A motor swings the thumb of a prosthetic hand across the palm. If the thumb is knocked, the drive must slip and then work again from wherever it stopped. This gear is driven by the worm and passes the torque to the thumb's axle by friction.

- Worm: module 0.8, 20°, one right-hand start, pitch diameter 9.6 mm, axis 12.8 mm from the wheel's.
- Axle: steel cone, 8° half angle, 8.8 mm in diameter at the wheel's mid-plane.
- Disc springs press on the wheel's flat front face with 600 N, towards the cone's large end. They start 2.5 mm before the mid-plane.
- The thumb's carrier begins 2.8 mm behind the mid-plane; round the wheel it leaves a radius of 9.3 mm.
- Drive torque at peak 1.35 Nm outwards and 1.65 Nm inwards; slip at 2.5 Nm.
- Greased, friction about 0.12.
- One per hand, 150 a year.

After a slip any part of the rim may face the worm, so the wheel is toothed all round. The centre distance gives 20 teeth of module 0.8, and the outside radius of 9 mm clears the carrier by 0.3 mm.

The bore is the clutch. It matches the axle's cone and widens from 8.1 to 9.5 mm over the 5 mm width. A cone multiplies the springs' force: 0.12 × 600 N × 4.4 mm / sin 8° = 2.3 Nm, and friction on the front face adds some. The seat pressure is just over 30 MPa. A flat friction face of that radius would give only 0.3 Nm.

Phosphor bronze suits both the worm and the slipping cone. Cone and rim are turned in one chucking, and the teeth are hobbed on a cone mandrel, so they run true to the seat. The rim is hollowed round the worm for line contact. Between cone and tooth roots at least 2.2 mm of metal remains.

The model, in CadQuery:

```python
"""Swing wheel."""

import math
import cadquery as cq

MODULE, PRESSURE_ANGLE, BACKLASH = 0.8, 20, 0.06
WORM_PITCH_D = 9.6
WORM_LEAD = math.pi * MODULE
SWING_TEETH = 20
WHEEL_W = 5
THROAT_R, THROAT_DEPTH = WORM_PITCH_D / 2 - MODULE, MODULE / 4  # the rim is hollowed round the worm
CONE_D = 8.8
CONE_ANGLE = 8


def wheel_radius(teeth):
    return MODULE * (teeth / 2 + 1) + THROAT_DEPTH


def tooth_gap(teeth, z):
    """The gap before the tooth on +x, at z from the wheel's middle: what the worm's thread leaves as it rolls through this plane."""
    worm_r, pitch_r = WORM_PITCH_D / 2, MODULE * teeth / 2
    reach, slope = math.hypot(worm_r, z), math.tan(math.radians(PRESSURE_ANGLE))
    radii = [pitch_r + MODULE * (k / 3 - 1) for k in range(9)]
    middle, half = MODULE / 2 * math.atan2(z, worm_r) - WORM_LEAD / 2, WORM_LEAD / 4 + BACKLASH / 2 - (reach - worm_r) * slope

    def point(r, angle):
        return cq.Vector(r * math.cos(angle), r * math.sin(angle), z)

    def involute(r, base_r):
        angle = math.acos(min(1, base_r / r))
        return math.tan(angle) - angle

    flanks = []
    for side in (-1, 1):
        base_r = pitch_r / math.hypot(1, slope * worm_r / reach + side * MODULE / 2 * z / reach ** 2)
        flanks.append([
            point(r, middle / pitch_r + side * (half / pitch_r + involute(r, base_r) - involute(pitch_r, base_r)))
            for r in radii
        ])
    left, right = flanks
    root = cq.Edge.makeThreePointArc(left[0], point(pitch_r - 1.25 * MODULE, middle / pitch_r), right[0])
    return cq.Wire.assembleEdges([
        *[cq.Edge.makeSpline(flank, parameters=radii) for flank in flanks],
        root,
        cq.Edge.makeLine(left[-1], right[-1]),
    ])


def throated_rim(teeth, gaps):
    """A disc with its throat and these tooth gaps; the flanks wrap round the worm, and touch it along a line."""
    throat = (
        cq.Workplane("XZ")
        .moveTo((WORM_PITCH_D + MODULE * teeth) / 2, 0)
        .circle(THROAT_R)
        .revolve(360, (0, 0, 0), (0, 1, 0))
    )
    gap = cq.Solid.makeLoft([tooth_gap(teeth, (WHEEL_W + 0.2) * k / 6) for k in range(-3, 4)])
    cutters = [gap.moved(cq.Location((0, 0, 0), (0, 0, 1), 360 * k / teeth)) for k in gaps]
    return (
        cq.Workplane("XY")
        .cylinder(WHEEL_W, wheel_radius(teeth))
        .cut(throat)
        .cut(cq.Workplane("XY").newObject(cutters))
    )


def cone_radius(behind):
    """Of the clutch's seat, so far behind the swing wheel's middle."""
    return CONE_D / 2 + behind * math.tan(math.radians(CONE_ANGLE))


half = WHEEL_W / 2
seat = (
    cq.Workplane("XZ")
    .polyline([(0, -half), (cone_radius(half), -half), (cone_radius(-half), half), (0, half)])
    .close()
    .revolve(360, (0, 0, 0), (0, 1, 0))
)
# toothed all round, so that it stays in mesh however far its clutch has slipped
wheel = throated_rim(SWING_TEETH, range(SWING_TEETH)).cut(seat)

result = wheel
```
